A spring cylinder pulls on a robot's lower arm through a rod. The part wanted here joins the rod to a pin on the arm.

- Pull: 9 to 24 kN, varying with every arm movement, always tension.
- Pin side: a sealed spherical roller bearing, 35 x 72 x 28 mm, centred on the pin. Its outer ring has a grease groove at mid-width and must be greased from outside.
- Rod side: a hardened 45 mm rod whose end face stands 75 mm from the pin's centre. Its soft core has an M24 thread on the rod's axis, 42 mm deep.
- Room: a cast slot 56 mm wide, centred on the bearing. Its end wall is 55 mm from the pin's centre. From straight away from that wall, the rod swings 77° toward the arm's upper end and 96° toward its lower end.
- Dust and coolant reach it.
- Make 300 a year.

With pure tension and a flat slot, a flat eye milled from a C45 block is enough. A forging die would not pay at 300 a year.

Thickness is 40 mm: it leaves 8 mm of steel beside the M24 thread and 8 mm of air on each side in the slot. The ring's radius is 50 mm, 5 mm short of the slot's end wall. Beside the bearing remain two sections of about 580 mm², one of them cut to 500 near the grease thread: 12,000 / 500 = 24 MPa, low enough for a load that varies all day.

The bearing is pressed in from one face against a 6 mm shoulder with a 64 mm opening, which centres it in the thickness. The neck is 54 mm wide at the rod and runs into the ring with 20 mm hollows. An M24 stud joins it to the rod: 24,000 / 353 = 68 MPa. It is screwed 30 mm into the eye, 9 mm short of the bearing. Its thread opens into the bore over the grease groove, so the stud is set in threadlocker, which keeps the grease from leaving along it.

An M6 thread through the rim, at mid-thickness, takes a grease nipple over the bearing's groove. The nipple stands 10 mm proud, 65° from the neck. Fit the eye with it toward the arm's upper end: there it reaches at most 48 mm toward the slot's end wall. Turned over, it would reach 57 mm and strike the wall.

The model, in OpenSCAD:

```openscad
// Rod eye. It lies on z = 0, with the pin's axis on z and its neck toward -x; the pin's centre is at z = 20.

$fn = 192;
eps = 0.5;

LEAD_IN = 0.8;  // chamfer of bores and spigots
PRESS = 0.02;

NIPPLE = 6;
STUD = 24;
STUD_DEPTH = 54;

EYE_BEARING = [35, 72, 28];  // bore, outside diameter, width
EYE_NECK = 75;
EYE_R = 50;
EYE_THICK = 40;
EYE_OUTLINE = [
    [0, 0, EYE_R],
    [-58, 48, -20],
    [4 - EYE_NECK, 23, 4],
    [4 - EYE_NECK, -23, 4],
    [-58, -48, -20]
];
EYE_SEAT = (EYE_THICK - EYE_BEARING[2]) / 2;
EYE_NIPPLE = 115;  // over the groove of the bearing's outer ring

// The direction of the tangent from circle a to circle b.
function way(a, b) =
    atan2(b[1] - a[1], b[0] - a[0])
    - asin((b[2] - a[2]) / norm([b[0] - a[0], b[1] - a[1]]));

function touch(c, w) = [c[0] + c[2] * sin(w), c[1] - c[2] * cos(w)];

function full_turn(a) = a - 360 * floor(a / 360);

// The outline round [x, y, radius] circles, counter-clockwise; a negative radius is a hollow.
module belt(circles) {
    n = len(circles);
    ways = [for (k = [0 : n - 1]) way(circles[k], circles[(k + 1) % n])];
    polygon([
        for (k = [0 : n - 1])
            let (
                c = circles[k],
                start = ways[(k + n - 1) % n],
                turn = sign(c[2]) * full_turn(sign(c[2]) * (ways[k] - start)),
                steps = max(1, ceil(abs(turn) / 360 * $fn))
            )
            for (i = [0 : steps]) touch(c, start + turn * i / steps)
    ]);
}

// The bearing's bore, with the shoulder under it.
module bearing_bore() {
    shoulder = EYE_BEARING[1] / 2 - 4;
    r = (EYE_BEARING[1] - PRESS) / 2;
    rotate_extrude()
        polygon([
            [0, -eps],
            [shoulder, -eps],
            [shoulder, EYE_SEAT],
            [r, EYE_SEAT],
            [r, EYE_THICK - LEAD_IN],
            [r + LEAD_IN, EYE_THICK],
            [r + LEAD_IN, EYE_THICK + eps],
            [0, EYE_THICK + eps]
        ]);
}

// A hole into the eye's edge, toward the pin's axis, from that distance and angle.
module radial_hole(d, depth, from, angle) {
    rotate([0, 0, angle])
        translate([from - depth, 0, EYE_THICK / 2])
            rotate([0, 90, 0])
                cylinder(d = d, h = depth + eps);
}

difference() {
    linear_extrude(EYE_THICK) belt(EYE_OUTLINE);
    bearing_bore();
    // stud
    radial_hole(STUD, STUD_DEPTH, EYE_NECK, 180);
    // nipple
    radial_hole(NIPPLE, EYE_R - EYE_BEARING[1] / 2 + 2, EYE_R, EYE_NIPPLE);
}
```
